- Holds one bearing of a belt gear's output shaft and lets the fitter shift the shaft to tension a belt. Each shaft has two, one per wall.
- Datum: the axis of a 28 mm bore in the gear case's 10 mm aluminium wall; z = 0 on the wall's outer face.
- The shaft's nominal axis lies 0.5 mm off the bore's, at right angles to the belt.
- Wanted: about 0.4 mm of shift along the belt, either way, locked afterwards.
- Bearing: 22 outside, 6 wide, with a flange 25 x 1.5 on the outer side.
- Two M3 threads in the wall, 17.5 mm either side of the axis, on a line at right angles to the belt.
- Peak bearing load about 380 N, plus belt preload.
- Three gears per machine: 1500 a year.

Turning a bush whose seat is off centre moves the shaft without slots in the case or loose shims. With the seat 0.5 mm off, a swing of 55° shifts the shaft 0.5 x sin 55° = 0.41 mm either way.

The body is 27.96 across, a slip fit in the 28 bore, and 9 long, so it stays inside the 10 mm wall. At its thinnest, beside the seat, 2.5 mm of metal is left. The seat is 21.99 and grips the bearing. It runs right through, and the bearing's flange stops on the outer face.

A flange 41 x 3 has two curved slots for the M3 screws, which lock any setting. Two 3 mm holes take a pin spanner, so that both bushes can be turned alike.

It is turned and parted from 6061 bar, which expands with the aluminium case. The off-centre seat and the slots are then cut on the mill.

CAD program (build123d, mm):

```python
"""Eccentric. A pair carries the output shaft; turned alike with a pin spanner, they move it up to 0.4 either way."""

from build123d import *

CASE_WALL = 10
BEARING_D = 22
ECCENTRIC, ECCENTRIC_D, ECCENTRIC_FLANGE, ECCENTRIC_PCD, ECCENTRIC_SWING = 0.5, 28, (41, 3), 35, 55  # turning it tensions the second belt
PLAY = 0.02
TIGHT = 0.01
LEAD_IN = 0.5
CLEARANCE = {3: 3.4, 4: 4.5, 5: 5.5, 6: 6.6, 8: 9, 10: 11, 12: 13.5}
HIGH = (Align.CENTER, Align.CENTER, Align.MAX)
BOTH = (-1, 1)


def middle(pair):
    return sum(pair) / 2


def span(pair):
    return pair[1] - pair[0]


def post(d, z, mode=Mode.ADD):
    """A round bar on the z axis between two heights."""
    with Locations((0, 0, middle(z))):
        Cylinder(d / 2, abs(span(z)), mode=mode)


def holes(places, d, depth, start=0):
    """Holes that run down each place's z axis, from start below it."""
    with Locations(*places):
        post(d, (-start - depth, -start), Mode.SUBTRACT)


def cones(places, d, mode=Mode.SUBTRACT):
    """90 degree countersinks, d across at each place."""
    with Locations(*places):
        Cone(0, d / 2, d / 2, align=HIGH, mode=mode)


def outline(points, radius=0):
    """A closed figure; radius rounds every corner, or is a list with one for each."""
    radii = radius if isinstance(radius, (list, tuple)) else [radius] * len(points)
    with BuildSketch() as figure:
        Polygon(*points, align=None)
        for point, r in zip(points, radii):
            if r:
                fillet(figure.vertices().sort_by_distance(point)[0], r)
    return figure.sketch


def spin(points, mode=Mode.ADD):
    """Revolves a half section, given as radius and height, about z."""
    revolve(Plane.XZ * outline(points), axis=Axis.Z, mode=mode)


ECCENTRIC_SEAT = Pos(0, -ECCENTRIC, ECCENTRIC_FLANGE[1])

(d, t), r = ECCENTRIC_FLANGE, (ECCENTRIC_D - 2 * PLAY) / 2
with BuildPart() as p:
    spin([(0, 1 - CASE_WALL), (r - LEAD_IN, 1 - CASE_WALL), (r, 1 + LEAD_IN - CASE_WALL), (r, 0), (d / 2, 0), (d / 2, t), (0, t)])
    holes([ECCENTRIC_SEAT], BEARING_D - TIGHT, t + CASE_WALL)
    cones([ECCENTRIC_SEAT], BEARING_D + 2 * LEAD_IN)
    with BuildSketch():
        for angle in (90, 270):
            SlotArc(Edge.make_circle(ECCENTRIC_PCD / 2, start_angle=angle - ECCENTRIC_SWING, end_angle=angle + ECCENTRIC_SWING), CLEARANCE[3])
    extrude(amount=t, mode=Mode.SUBTRACT)
    holes([Pos(s * ECCENTRIC_PCD / 2, 0, t) for s in BOTH], 3, t)

result = p.part
```
